The base of a benchtop coil winder carries a winding head and a motor and is fixed to the bench at its corners with four M6 countersunk screws; 2,000 are needed a year, each at most 4.5 kg, 370 x 210 mm and 30 mm high. From the middle of the top's front edge (x back, y across), the head covers x 2 to 152 and y ±74 and takes M4 screws at x 10.5 and M5 screws at x 146, all at y ±59.5; the motor's foot ends at x 291 and has M6 cup square bolts (neck 6 mm, head 16 mm) at x 181 and 281, y -41 and 59, and must slide 8 mm forward and 16 mm back; a resistor takes M3 at (75.1, 12.9) and (94.9, 31.2), an earth lug M4 at (78, -22) and a rectifier M5 at (53, 25). The belt pulls head and motor together with 160 N, and the wire pulls with 60 N, 152 mm above the top.

The base must be stiff between head and motor yet stay under 4.5 kg. A solid iron slab of this size would weigh 9.9 kg, so I cast a tray in grey iron: a 6 mm deck with a 7 mm rim and ribs below. Sand casting suits the open underside, with 2° of draft.

The length of 330 mm leaves corners behind the motor's foot when it is slid back, and the width of 182 mm puts the 7 mm bench holes outside the head. The head's threads are 10 and 11 mm deep, more than the deck is thick, so the rear pair sits in an 11 mm rib and the front pair in the corner pads.

Four slots 6.6 mm wide guide the motor's bolts and stop their square necks from turning. The small screws are tapped through the deck. The underside is arched 4.5 mm between four corner feet, so only these need milling flat for the bench.

The model, in build123d:

```python
"""Base. x runs back and y to the operator's left from the middle of the front edge; z = 0 lies under the feet, so the top is at z = 23."""

from math import atan2, degrees
from build123d import *

SIDES = (-1, 1)
PITCH = {3: 0.5, 4: 0.7, 5: 0.8, 6: 1, 10: 1.5}  # ISO metric coarse
CLEAR = {3: 3.4, 4: 4.5, 5: 5.5, 6: 6.6}  # ISO 273 medium
MOTOR = (231, 102)
BASE_L, BASE_W, BASE_H, BASE_R, BASE_EDGE, BASE_DRAFT = 330, 182, 23, 7, 1.5, 2
FOOT_L, FOOT_H, FOOT_RAMP = 30, 4.5, 6
BENCH_HOLES, BENCH_HOLE_D, BENCH_SINK_D = (311, 166), 7, 12
DECK_T, RIM_T, RIB_T, PAD_L = 6, 7, 5, 19
RIB_X = (62, 231)
TIE_RIB_T = 11  # the rib that takes the head's rear screws
FRONT_THREAD, REAR_THREAD = (4, 11), (5, 10)  # size and depth under the head's flanges
TAKE_UP, TAKE_UP_X = 27, 4  # slots in which the motor slides 8 forward to free the belt and 16 back to tension it (DIN 2218)
FRONT_SCREW_X, REAR_SCREW_X, FLANGE_SCREW_Y = 10.5, 146, 59.5
SHELL_Y = (-47, 65)
MOTOR_Y = sum(SHELL_Y) / 2
STAND_HOLES = 100
RESISTOR_AT = (85, 22)
RESISTOR_HOLE = (9.9, 9.15)
RECTIFIER_AT = (53, 25)
BASE_EARTH_AT = (78, -22)


def corners(width, height):
    return [(a * width / 2, b * height / 2) for a in SIDES for b in SIDES]


RESISTOR, RECTIFIER, BASE_EARTH = (Pos(*at, BASE_H) for at in (RESISTOR_AT, RECTIFIER_AT, BASE_EARTH_AT))
FRONT_SCREWS = [Pos(FRONT_SCREW_X, side * FLANGE_SCREW_Y, BASE_H) for side in SIDES]
REAR_SCREWS = [Pos(REAR_SCREW_X, side * FLANGE_SCREW_Y, BASE_H) for side in SIDES]
FOOT_BOLTS = [Pos(MOTOR[0] + x, MOTOR_Y + y, BASE_H) for x, y in corners(STAND_HOLES, STAND_HOLES)]
TAKE_UP_SLOTS = [at * Pos(TAKE_UP_X, 0) for at in FOOT_BOLTS]
RESISTOR_SCREWS = [RESISTOR * Pos(side * RESISTOR_HOLE[0], side * RESISTOR_HOLE[1]) for side in SIDES]


def section(*points):
    """A half section (radius, z) to revolve about z."""
    with BuildSketch(Plane.XZ) as half:
        Polygon(*points, align=None)
    return half.sketch


def tapped(d, depth):
    """A blind tapped hole down from z = 0: the thread, three pitches of tap drill, and the drill's point."""
    core, floor = (d - PITCH[d]) / 2, depth + 3 * PITCH[d]
    with BuildPart() as hole:
        revolve(section((0, 0), (d / 2, 0), (d / 2, -depth), (core, -depth), (core, -floor), (0, -floor - 0.6 * core)), Axis.Z)
    return hole.part


def base_casting(stock=0):
    """Sand-cast iron tray on four corner feet; the stock lies under the feet."""
    with BuildPart() as tray:
        with BuildSketch(Plane.XY.offset(BASE_H)):
            with Locations((BASE_L / 2, 0)):
                RectangleRounded(BASE_L, BASE_W, BASE_R)
        extrude(amount=-BASE_H - stock, taper=BASE_DRAFT)
        fillet(tray.edges().group_by(Axis.Z)[-1], BASE_EDGE)
        # Pockets between the rim, the ribs and the screw pads
        with BuildSketch(Plane.XY.offset(BASE_H - DECK_T)) as pockets:
            with Locations((BASE_L / 2, 0)):
                Rectangle(BASE_L - 2 * RIM_T, BASE_W - 2 * RIM_T)
                Rectangle(BASE_L, RIB_T, mode=Mode.SUBTRACT)
                with GridLocations(BASE_L, BASE_W, 2, 2):
                    Rectangle(2 * PAD_L, 2 * PAD_L, mode=Mode.SUBTRACT)
            with Locations(*[(x, 0) for x in RIB_X]):
                Rectangle(RIB_T, BASE_W, mode=Mode.SUBTRACT)
            with Locations((REAR_SCREW_X, 0)):
                Rectangle(TIE_RIB_T, BASE_W, mode=Mode.SUBTRACT)
            with GridLocations(0, BASE_W, 1, 2):
                Rectangle(2 * PAD_L, BASE_W - 2 * FLANGE_SCREW_Y + TIE_RIB_T, mode=Mode.SUBTRACT)
            fillet(pockets.vertices(), 4)
        extrude(amount=DECK_T - BASE_H - stock, taper=-BASE_DRAFT, mode=Mode.SUBTRACT)
        fillet(tray.edges().filter_by_position(Axis.Z, BASE_H - DECK_T - 0.1, BASE_H - DECK_T + 0.1), 3)
        # Arches between the feet
        for plane, span in ((Plane.XZ.shift_origin((BASE_L / 2, 0, 0)), BASE_L), (Plane.YZ, BASE_W)):
            with BuildSketch(plane):
                Trapezoid(span - 2 * FOOT_L, FOOT_H, degrees(atan2(FOOT_H, FOOT_RAMP)), align=(Align.CENTER, Align.MIN))
                Trapezoid(span - 2 * FOOT_L + 2 * FOOT_RAMP, FOOT_H, degrees(atan2(FOOT_H, FOOT_RAMP)), align=(Align.CENTER, Align.MAX))
            extrude(amount=BASE_L + 1, both=True, mode=Mode.SUBTRACT)
    return tray.part


with BuildPart() as base:
    add(base_casting())
    with Locations((BASE_L / 2, 0, BASE_H)):
        with GridLocations(*BENCH_HOLES, 2, 2):
            CounterSinkHole(BENCH_HOLE_D / 2, BENCH_SINK_D / 2, counter_sink_angle=90)
    # Take-up slots under the motor foot
    with BuildSketch(*TAKE_UP_SLOTS):
        SlotCenterToCenter(TAKE_UP, CLEAR[6])
    extrude(amount=-DECK_T, mode=Mode.SUBTRACT)
    with Locations(*FRONT_SCREWS):
        add(tapped(*FRONT_THREAD), mode=Mode.SUBTRACT)
    with Locations(*REAR_SCREWS):
        add(tapped(*REAR_THREAD), mode=Mode.SUBTRACT)
    # Tapped through for the braking resistor, the earth lug and the rectifier
    with Locations(*RESISTOR_SCREWS):
        Hole(3 / 2)
    with Locations(BASE_EARTH):
        Hole(4 / 2)
    with Locations(RECTIFIER):
        Hole(5 / 2)

result = base.part
```
